Each of a drone's four lift motors needs an adapter between its round base and the flat top of a carbon arm, 600 a year. With the motor's axis on the arm's top face as datum, the arm is a tube 20 mm wide with 2 mm walls and two 3.4 mm holes, 18 mm inward and outward along its length, where M3 screws can come up only from inside; the motor base is 31 mm across, with four M3 threads 6 mm deep on a 25 mm circle, at 45 degrees to the arm. Full thrust is 28 N straight up with 0.6 N m of torque about the axis, in rain and steady vibration.

The motor's four screws and the arm's two come from the same side, so the order of fitting shapes this piece. The motor goes on first, from below, with countersunk screws. Their heads sink into the underside, because they lie partly over the tube and would otherwise hold the plate off it. Then two screws from inside the arm pull the plate down, into M3 threads cut through it.

A thickness of 5 mm buries the heads and gives those threads ten turns. M3 × 10 screws then reach 5 mm into the motor's 6 mm threads. Thrust puts only 14 N on each arm screw.

The outline is a lozenge: a 34 mm round trimmed to 31 mm, the width of the motor base, with two ears of 4.5 mm radius round the arm screws. I mill it from 6061 flat bar in two set-ups, then tumble and anodise it. A 10 mm bore goes through the middle.

The model, in build123d:

```python
"""Motor mount."""

import math
from build123d import *

CUT = Mode.SUBTRACT
ON_BASE = (Align.CENTER, Align.CENTER, Align.MIN)
CLEAR = {2: 2.4, 2.5: 2.9, 3: 3.4}  # clearance holes, ISO 273 medium
MOUNT_D, MOUNT_T, MOUNT_SCREW, MOUNT_EAR, MOUNT_BORE, MOUNT_SINK, MOUNT_FLATS = 34, 5, 18, 9, 10, 6.8, 31
MOTOR_PCD = 25


def rod(d, start, way, length, mode=Mode.ADD):
    """A boss, or with CUT a hole."""
    with Locations(Plane(origin=start, z_dir=way)):
        Cylinder(d / 2, length, align=ON_BASE, mode=mode)


def ring(d, count, start=45):
    return [(d / 2 * math.cos(a), d / 2 * math.sin(a)) for k in range(count) for a in [math.radians(start + 360 * k / count)]]


def facing(at, way, x=None):
    """A place whose z axis points that way."""
    return Location(Plane(origin=at, z_dir=way, x_dir=x))


Z = (0, 0, 1)
NZ = (0, 0, -1)

r = MOUNT_D / 2
slant = math.acos((r - MOUNT_EAR / 2) / MOUNT_SCREW)
with BuildPart() as mount:
    with BuildSketch() as lozenge:
        Polygon(*[(x * r / math.cos(slant), y * r / math.sin(slant)) for x, y in ((1, 0), (0, 1), (-1, 0), (0, -1))], align=None)
        fillet([v for v in lozenge.vertices() if abs(v.X) < 1], r)
        fillet([v for v in lozenge.vertices() if abs(v.Y) < 1], MOUNT_EAR / 2)
        Rectangle(4 * r, MOUNT_FLATS, mode=Mode.INTERSECT)
    extrude(amount=MOUNT_T)
    rod(MOUNT_BORE, (0, 0, 0), Z, MOUNT_T, CUT)
    for x in (-MOUNT_SCREW, MOUNT_SCREW):
        rod(3, (x, 0, 0), Z, MOUNT_T, CUT)
    with Locations(*[facing((x, y, 0), NZ) for x, y in ring(MOTOR_PCD, 4)]):
        CounterSinkHole(CLEAR[3] / 2, MOUNT_SINK / 2, counter_sink_angle=90)  # ISO 10642 M3

result = mount.part
```
